Two identical plates, one above and one below a door closer's cam, carry the rollers that the cam pushes. Origin: the spindle's axis with the door shut; y points away from the cylinder; mm.

The spindle's hub is 22 in diameter. The plates travel 15 toward +y and are guided sideways by the hub, which pushes with up to 2 kN between the two plates.

Front roller pins stand at (±14, 14.3), with 5.95 ends and 8 mm, 90° heads. The rear pin stands at (0, −34), with a 3.95 end and a 5.5 head. Hardened 3 mm dowels at (±9.5, −34) link the plates to the piston rod and go in last; the pull is 2.9 kN in all.

The plates' inner faces are 10.2 apart. The lower plate slides on a boss 8.2 below mid-height, so nothing may stand proud. Plates and spindle go in together through an 80.5 mm round opening centred on the spindle. They run in oil. 100,000 a year.

The hub bears on the slot's flank along a line. With 2 kN shared over two plates 3 mm thick, the contact pressure is 0.418 × √(2,000/6 × 210,000 / 11) = 1,050 MPa. Soft steel would wear there, so the plate is 16MnCr5 with its slot flanks case hardened and ground.

It is blanked from 3 mm strip, which leaves 0.1 mm over the boss. The slot is 22.05 mm wide, 0.05 more than the hub, and its end meets the hub after 15 mm.

The outline is 44 mm wide. Its rear edge is an arc of 40 mm radius that reaches y −39.8, so it passes the 80.5 mm opening with about 0.3 mm to spare at the rounded corners. This brings the dowels to about 4.5 mm from the edge, one and a half diameters.

Roller pin holes are countersunk on the outer face, so the heads finish flush. The dowel holes are 3.03 mm, a sliding fit, because the dowels go in last.

CAD program (OpenSCAD, mm):

```openscad
// Slide plate.

$fn = 96;

HUB_D = 22;
STROKE = 15;
PLATE_T = 3;
SLOT_W = 22.05;
PLATE = [[22, 22, 9], [22, -34.4, 9], [0, -42.4, 40]];  // x, y, corner radius
ROLLERS = [[14, 14.3], [-14, 14.3], [0, -34]];
ROD_PINS = [[9.5, -34], [-9.5, -34]];  // the three rear pins stand 1.5 d from the plates' edge
FRONT_RIVET = [6, 8];  // hole, head
REAR_RIVET = [4, 5.5];
DOWEL_HOLE = 3.03;

ARC_STEPS = 24;
eps = 0.01;

function both_sides(half) = concat(
    half,
    [for (i = [len(half) - 1 : -1 : 0])
        if (half[i][0] != 0) [-half[i][0], half[i][1], half[i][2]]]
);

function xy(p) = [p[0], p[1]];
function unit(v) = v / norm(v);

// Points of the arc of radius r that rounds corner v between its neighbours.
function corner_arc(before, v, after, r) =
    let (
        u = unit(before - v),
        w = unit(after - v),
        half_angle = acos(u * w) / 2,
        c = v + unit(u + w) * r / sin(half_angle),
        middle = atan2(v[1] - c[1], v[0] - c[0]),
        sweep = sign(cross(u, w)) * (180 - 2 * half_angle)
    )
    [for (i = [0 : ARC_STEPS])
        let (a = middle + sweep * (0.5 - i / ARC_STEPS))
        c + r * [cos(a), sin(a)]];

// A polygonal plate with a radius at each corner.
module rounded(corners, thickness) {
    n = len(corners);
    linear_extrude(thickness)
        polygon([
            for (i = [0 : n - 1])
                each corner_arc(
                    xy(corners[(i + n - 1) % n]),
                    xy(corners[i]),
                    xy(corners[(i + 1) % n]),
                    corners[i][2]
                )
        ]);
}

// Through hole with a 90 degree countersink in the top face.
module csk_hole(hole, head) {
    rotate_extrude()
        polygon([
            [0, -eps],
            [hole / 2, -eps],
            [hole / 2, PLATE_T - (head - hole) / 2],
            [head / 2 + eps, PLATE_T + eps],
            [0, PLATE_T + eps]
        ]);
}

SLOT_YS = [0.5, (SLOT_W - HUB_D) / 2 - STROKE];
RIVETS = [FRONT_RIVET, FRONT_RIVET, REAR_RIVET];

module plate() {
    difference() {
        rounded(both_sides(PLATE), PLATE_T);

        hull()
            for (y = SLOT_YS)
                translate([0, y, -eps])
                    cylinder(h = PLATE_T + 2 * eps, d = SLOT_W);

        for (p = ROD_PINS)
            translate([p[0], p[1], -eps])
                cylinder(h = PLATE_T + 2 * eps, d = DOWEL_HOLE);

        for (i = [0 : len(ROLLERS) - 1])
            translate(ROLLERS[i])
                csk_hole(RIVETS[i][0], RIVETS[i][1]);
    }
}

plate();
```
